A flat switch case rides in the palm of a stretch-cloth glove and is pressed by the closing fingers. Give it a home on the palm. The case is 64 mm long and 22 mm wide; its lid is 7.4 mm above the palm cloth. A key bar, 44 by 11.4 mm, stands out of the lid to 8.9 mm and may lift to 9.8 mm. Pressed by 1.6 N, it trips after about half a millimetre, so nothing may hold it down beforehand. The case slides in lengthwise after sewing and is glued to the palm cloth, and a lead plugs into one end of it. The thumb's stub, 25 mm across, stands on the palm with its middle 28 mm from the case's middle toward the cuff and 26.5 mm toward the thumb's side; the forks between the fingers begin 26 mm from the case's middle the other way. The glove is worn indoors for up to an hour a day. 30,000 a year.

The switch trips at 1.6 N, so the cover must not rest on it with any tension. I make the pocket a tunnel with 9.9 mm of inside height, just above the bar's highest position of 9.8 mm. It is one rectangle of 1.5 mm stretch cloth, 66 by 53 mm, die-cut, with its two long sides turned down through 80 degrees at a 2 mm radius and sewn to the palm by a hem. The sloping sides clear the 22 mm case by about 1 mm at lid height. Both ends stay open: the case goes in by one, and the lead reaches its socket without a cut-out. Only the glue under the case keeps it from sliding out again. At 66 mm the cloth covers the 64 mm case with 1 mm to spare at each end, so no hard corner rubs the hand.

Each hem is 4 mm wide and turned outward, flat on the palm. Without hems the blank would be 44 mm wide and end where its sides meet the palm, with no cloth to sew through: a 4 mm seam taken from each side would bring the roof down from 9.9 to about 6 mm, onto the 8.9 mm bar. The hems reach 19.5 mm either way from the case's middle, but the thumb's stub begins at 15.5 mm. So I ask the palm's designer to set pocket and case 5 mm nearer the fingers: the stub is then 20.5 mm away and the forks 21 mm, and the hems clear them by 1 and 1.5 mm. Sides at 70 degrees would take the hems to 20.8 mm, into the stub, so I turn them through 80.

The part in CadQuery (millimetres):

```python
"""Switch pocket, drawn upside down: the outer face of its roof lies on z = 0, and the palm cloth is at z = 11.4."""

import math
import cadquery as cq

DIRECTOR_H = 0.4
CLOTH_T = 1.5
POCKET_L = 66
KEYCASE_W = 22
KEYCASE_WALL = 1.2
KEY_BOARD_T = 1
KEY_HEIGHT = 2.5
BAR_WALL = 1.2
BAR_LIFT = 0.5
KEY_PAD_T = 3
POCKET_SLOPE = 80  # steep enough for the hems to clear the thumb's stub
HEM_W = 4  # lies flat on the palm, to sew through
HEM_R = 1
ROOF_R = 2


def sin(degrees):
    return math.sin(math.radians(degrees))


def cos(degrees):
    return math.cos(math.radians(degrees))


def around(centre, radius, angle):
    """The point (y, z) on a bend, at an angle from straight below its centre."""
    return centre[0] + radius * sin(angle), centre[1] - radius * cos(angle)


KEY_BOARD_TOP = KEYCASE_WALL + KEY_BOARD_T
BAR_ROOF = KEY_BOARD_TOP + KEY_HEIGHT + KEY_PAD_T
BAR_RISE = BAR_LIFT + DIRECTOR_H
KEYCASE_TOP = BAR_ROOF + BAR_WALL + BAR_RISE + 0.1
BEND_RADII = ROOF_R + HEM_R + CLOTH_T
POCKET_SIDE = (KEYCASE_TOP - BEND_RADII * (1 - cos(POCKET_SLOPE))) / sin(POCKET_SLOPE)  # the straight run between its two bends

roof_bend = (KEYCASE_W / 2 - 1, CLOTH_T + ROOF_R)
hem_bend = (
    roof_bend[0] + BEND_RADII * sin(POCKET_SLOPE) + POCKET_SIDE * cos(POCKET_SLOPE),
    KEYCASE_TOP - HEM_R,
)
POCKET_HALF = hem_bend[0] + HEM_W

half = (
    cq.Workplane("YZ")
    # outer face of the roof and side, then the underside of the hem
    .moveTo(0, 0)
    .lineTo(roof_bend[0], 0)
    .threePointArc(
        around(roof_bend, ROOF_R + CLOTH_T, POCKET_SLOPE / 2),
        around(roof_bend, ROOF_R + CLOTH_T, POCKET_SLOPE),
    )
    .lineTo(*around(hem_bend, HEM_R, 180 + POCKET_SLOPE))
    .threePointArc(
        around(hem_bend, HEM_R, 180 + POCKET_SLOPE / 2),
        around(hem_bend, HEM_R, 180),
    )
    .lineTo(POCKET_HALF, KEYCASE_TOP)
    # back along the palm side of the hem and the inside of the pocket
    .lineTo(POCKET_HALF, KEYCASE_TOP + CLOTH_T)
    .lineTo(hem_bend[0], KEYCASE_TOP + CLOTH_T)
    .threePointArc(
        around(hem_bend, HEM_R + CLOTH_T, 180 + POCKET_SLOPE / 2),
        around(hem_bend, HEM_R + CLOTH_T, 180 + POCKET_SLOPE),
    )
    .lineTo(*around(roof_bend, ROOF_R, POCKET_SLOPE))
    .threePointArc(
        around(roof_bend, ROOF_R, POCKET_SLOPE / 2),
        around(roof_bend, ROOF_R, 0),
    )
    .lineTo(0, CLOTH_T)
    .close()
    .extrude(POCKET_L / 2, both=True)
)

result = half.union(half.mirror("XZ"))
```
